- The pivot on which a prosthetic thumb is swung by hand, through about 80° in all.
- Datum: the wrist face, z upward along the pivot.
- Below: an aluminium lug with its top at z = 6 and an M5 thread right through. The wrist coupling starts at z = 0 and must not be touched.
- The thumb's aluminium bracket turns on this part: bore 7.0 mm, from z = 17 to 31.
- Between lug and bracket, a coil spring of 7.6 mm bore and a cam of 7.3 mm bore surround it. They push the bracket upward with 75 to 110 N, which this part must hold.
- Above: a fork pivots on the bracket at z = 25, 0.5 mm from this part's axis on the side away from the thumb. Its crotch sweeps over the head at 10 mm from that pivot.
- Side load: 26.5 N at the thumb's pad, up to 105 mm above the wrist face.
- Greased, under a rubber boot, and removed for service.
- 250 a year.

The bracket must turn freely while the bolt stays tight, so this is a shoulder bolt. The shank seats on the lug at z = 6 and ends under the head at 31.02, 0.02 mm above the bracket as drawn, so the thread never clamps the bracket however hard it is pulled up. The spring lifts the bracket against the head and so takes up the end play.

The key grip bends it most at the lug: 26.5 x (105 - 6) = 2,620 N mm. On the 6.96 mm shank that is 79 MPa. The thread's 3.9 mm relief alone would see 450 MPa, so the tightened shoulder has to carry it. Its ring, 5 to 6.96 mm across, stays shut if the thread pulls with 2,620 / 1.32 = 1,985 N, and 110 N more for the spring: about 2,100 N. I tighten the bolt to 3 N m, which gives some 3,000 N, with medium threadlocker on a grease-free thread, as the bracket rubs under the head at each swing.

Aluminium turns on this shank under spring pressure, so it needs a hard, smooth surface. I turn it from stainless 420, harden it to 44 HRC and grind the shank. The wheel can't grind a sharp corner under the head, and the edge of the bracket's bore, with only 0.02 mm of play a side, would ride on the radius that is left. So the top 0.5 mm of the shank is undercut to 6.5 mm across. The M5 thread stops at z = 0.3, clear of the wrist. A head 9 mm across and 2.2 mm high holds the bracket down and, with its 0.5 mm chamfer, clears the fork by 0.6 mm, and a slot 1.5 mm wide takes a plain screwdriver.

CAD program (FreeCAD, mm):

```python
"""Swing bolt."""

import FreeCAD as App
import Part
from FreeCAD import Vector

BOLT_SLOT = (1.5, 1.1)
HUB_Z = (17, 31)
BOLT_D = 7
BOLT_THREAD = 5
BOLT_RELIEF = 1.2
HEAD_UNDERCUT = (6.5, 0.5)  # diameter and height; the grinding wheel runs out here
LUG_TOP = 6


def swing_bolt_profile():
    r, t, head = BOLT_D / 2 - 0.02, BOLT_THREAD / 2, HUB_Z[1] + 0.02
    neck, under = HEAD_UNDERCUT[0] / 2, head - HEAD_UNDERCUT[1]
    return [(0, head + 2.2), (4, head + 2.2), (4.5, head + 1.7), (4.5, head), (neck, head), (neck, under), (r, under), (r, LUG_TOP), (t - 0.55, LUG_TOP), (t - 0.55, LUG_TOP - BOLT_RELIEF), (t, LUG_TOP - BOLT_RELIEF), (t, 0.8), (t - 0.5, 0.3), (0, 0.3)]


points = [Vector(x, 0, z) for x, z in swing_bolt_profile()]
profile = Part.Face(Part.makePolygon(points + points[:1]))
bolt = profile.revolve(Vector(0, 0, 0), Vector(0, 0, 1), 360)

width, depth = BOLT_SLOT
slot = Part.makeBox(10, width, depth, Vector(-5, -width / 2, points[0].z - depth))
bolt = bolt.cut(slot)

result = bolt
Part.show(result)
```
